Inside each hollow arm of a drone, four in-line plug connections join the body's leads to the motor's. Loose plugs would rattle and wear their leads, so something has to hold them in the tube.
- Tube: 22 mm bore, smooth carbon, datum on its axis.
- Three of the connections are 5 mm across and one is 4 mm. Where they sit in the bore is open.
- Each weighs about 2 g at most. The rotor shakes the arm at up to 83 Hz.
- The connections are made outside the tube, and the bundle is then pushed in by hand. It must come out again for repair.
- Dry inside, -20 to 50 °C.
- 200 a year.

Nothing here carries real load, so a soft part that grips by its own squeeze is enough. I cut a 5 mm thick disc from foam sheet with a laser, which needs no tool.

The disc is 22.6 mm across for the 22 mm bore, so it stays put by friction and still pulls out. The holes are 0.4 mm smaller than the plugs: three of 4.6 mm and one of 3.6 mm.

I space them at 90° on a 5.2 mm radius. That leaves at least 2.7 mm of foam between neighbouring holes and 3.8 mm to the rim, so the webs don't tear when a plug is pushed through. The two power leads can then sit opposite each other.

CAD program (build123d, mm):

```python
"""Plug holder. Squeezed into the tube, it keeps the mated plugs from rattling."""

import math
from build123d import *

TUBE_BORE = 22
ARM_LEADS = {"plus": (5, 0, 5.2), "minus": (5, 180, 5.2), "signal": (5, 270, 5.2), "aerial": (4, 90, 5.2)}       # diameter, degrees and radius in the tube
PLUG_HOLDER_T = 5
CUT = Mode.SUBTRACT
sin, cos, tan = (lambda a, f=f: f(math.radians(a)) for f in (math.sin, math.cos, math.tan))


def polar(r, angle, z=0):
    return Vector(r * cos(angle), r * sin(angle), z)


with BuildPart() as p:
    with BuildSketch():
        Circle(TUBE_BORE / 2 + 0.3)
        for d, a, r in ARM_LEADS.values():
            with Locations(polar(r, a)):
                Circle(d / 2 - 0.2, mode=CUT)
    extrude(amount=PLUG_HOLDER_T)

result = p.part
```
